The far end of a 3 kg power supply rests on a shelf in the server, and two of these tie it down. Take the supply's end wall and its underside as datums.

The wall offers a tapped M3 hole 5.5 mm above the underside, and a plain 2.7 mm hole 6.5 mm to the left of it at the same height, seen from outside. Use the case's flat-head screw: head 5.5 mm across, 0.5 mm deep. The shelf is level with the underside and has a 6-32 hole (3.5 mm screw) 9 mm out from the wall, driven from above. Allow for about 0.5 mm of error between wall and shelf hole.

The bay ends 20 mm from the wall. When the tower is bumped at 3 g, the more heavily loaded of the two is pulled up with 30 N. Dry indoor air. We need 60,000 a year.

An angle does the job: one leg on the wall, a sole on the shelf. It is 0.8 mm galvanised steel, 20 mm wide, with a 15 mm sole and a 10 mm leg. At 60,000 a year a progressive die pierces, countersinks and folds it.

The 30 N acts 8.6 mm from the leg's middle, so the bend sees 30 x 8.6 = 258 Nmm. Over a section of 20 x 0.8² / 6 = 2.13 mm³ that is 121 MPa, under half of the 270 MPa tensile strength of DX51D.

One screw alone would let the foot turn. A peg of 2.5 mm, half-sheared 0.45 mm out of the leg, sits in the wall's second hole and costs no extra piece. The sole's slot is 6 x 4.5 mm, which gives the 6-32 screw 0.5 mm each way toward the wall and 1.25 mm along it. The free corners are rounded to 2 mm for the hands.

The part in OpenSCAD (millimetres):

```openscad
// Foot. The angle on the cable wall; its back lies at y = 0.

$fn = 96;

T = 0.8;
BEND_R = 0.65;
CSK_D = 5.5;
CSK_DEPTH = 0.5;
FOOT_W = 20;
FOOT_L = 15;
FOOT_H = 10;
FOOT_R = 2;
FOOT_Z = 5.5;
PEG_X = 6.5;  // keeps the foot from turning
PEG_D = 2.5;
PEG_H = 0.45;
FOOT_SLOT = [6, 4.5];  // for a 6-32 screw of the host
FOOT_SLOT_Y = 9;

eps = 0.01;

// Points of an arc about the centre of the bend
function bend(r, from, to, n = 24) = [
    for (i = [0 : n])
        let (a = from + (to - from) * i / n)
        [T + BEND_R + r * cos(a), T + BEND_R + r * sin(a)]
];

module profile() {
    polygon(concat(
        bend(BEND_R + T, 180, 270),
        [[FOOT_L, 0], [FOOT_L, T]],
        bend(BEND_R, 270, 180),
        [[T, FOOT_H], [0, FOOT_H]]
    ));
}

// Outline of one leg, with its two far corners rounded
module leg(length) {
    hull() {
        translate([-FOOT_W / 2, 0])
            square([FOOT_W, length - FOOT_R]);
        for (s = [-1, 1])
            translate([s * (FOOT_W / 2 - FOOT_R), length - FOOT_R])
                circle(r = FOOT_R);
    }
}

module angle() {
    intersection() {
        rotate([90, 0, 90])
            linear_extrude(FOOT_W, center = true)
                profile();
        translate([0, 0, -eps])
            linear_extrude(FOOT_H + 2 * eps)
                leg(FOOT_L);
        translate([0, FOOT_L + eps, 0])
            rotate([90, 0, 0])
                linear_extrude(FOOT_L + 2 * eps)
                    leg(FOOT_H);
    }
}

module slot() {
    translate([0, FOOT_SLOT_Y, -eps])
        linear_extrude(T + 2 * eps)
            hull()
                for (s = [-1, 1])
                    translate([s * (FOOT_SLOT[0] - FOOT_SLOT[1]) / 2, 0])
                        circle(d = FOOT_SLOT[1]);
}

module csk_hole() {
    translate([0, T, FOOT_Z])
        rotate([90, 0, 0])
            translate([0, 0, -eps]) {
                cylinder(d = CSK_D - 2 * CSK_DEPTH, h = 2 * T);
                cylinder(d1 = CSK_D + 2 * eps, d2 = CSK_D - 2 * CSK_DEPTH,
                         h = CSK_DEPTH + eps);
            }
}

module peg() {
    translate([PEG_X, eps, FOOT_Z])
        rotate([90, 0, 0])
            cylinder(d = PEG_D, h = PEG_H + eps);
}

module foot() {
    difference() {
        union() {
            angle();
            peg();
        }
        slot();
        csk_hole();
        translate([0, T, 0])
            peg();
    }
}

foot();
```
